Between a turning knob and the spring that brakes it, a microscope's focus drive needs a part that takes the rubbing but does not turn. Otherwise the knob would drag the spring round and unscrew the ring that sets it.

The parts stand in a row on a fixed brass bush of 22 mm diameter. The bush has a flat 10 mm from its axis, which runs from under the setting ring to 0.2 mm past the knob's face. The knob is ABS, with a flat face and a 22.2 mm hole. The spring is a wave washer, 22.4 mm inside and 30 mm outside, and presses with 35 N. Setting ring and spring can move along the bush to suit this part's thickness.

At a friction of 0.2 and a mean radius of 13 mm, the knob drags with 35 x 0.2 x 13 = 91 N mm. Ethanol from wiping can get in. One goes in each of 3,000 microscopes a year.

The bush already has a flat, so a washer with a matching flat in its hole is enough to stop it turning. It is cut by laser from 1 mm stainless sheet and tumbled, which takes off the burrs that would score the plastic knob. Stainless needs no coating that could wear off, and ethanol does not harm it.

The hole is 22.4 mm, 0.2 mm clear of the bush all round, and its flat lies 10.2 mm from the centre. The washer can slide along the bush to follow the spring, yet the bush's 11 mm radius cannot pass the flat. The drag first takes up the play, which leaves the washer's flat 10.4 mm from the bush's axis. The corner of the bush's flat then bears on it √(11² - 10.4²) = 3.6 mm from its middle: 91 / 3.6 = 25 N, little for a 1 mm steel edge against brass.

The outside is 30 mm, the same as the spring. The waves therefore bear on steel over their full width, and the knob sees an even ring instead of a few high spots.

The part in FreeCAD (millimetres):

```python
"""Keyed washer."""

import FreeCAD as App
import Part
from FreeCAD import Vector

BUSH_Y = 40
WEB_Y = 48.1
KEY_FLAT, KEY_T = (10, BUSH_Y - 1, WEB_Y + 0.2), 1  # a steel washer on this flat takes the knob's rub, so that wave washer and tension ring stand still

bore = Part.makeCylinder(11.2, KEY_T)
flat = Part.makeBox(10, 30, KEY_T, Vector(KEY_FLAT[0] + 0.2, -15, 0))
washer = Part.makeCylinder(15, KEY_T).cut(bore.cut(flat))

result = washer
Part.show(result)
```
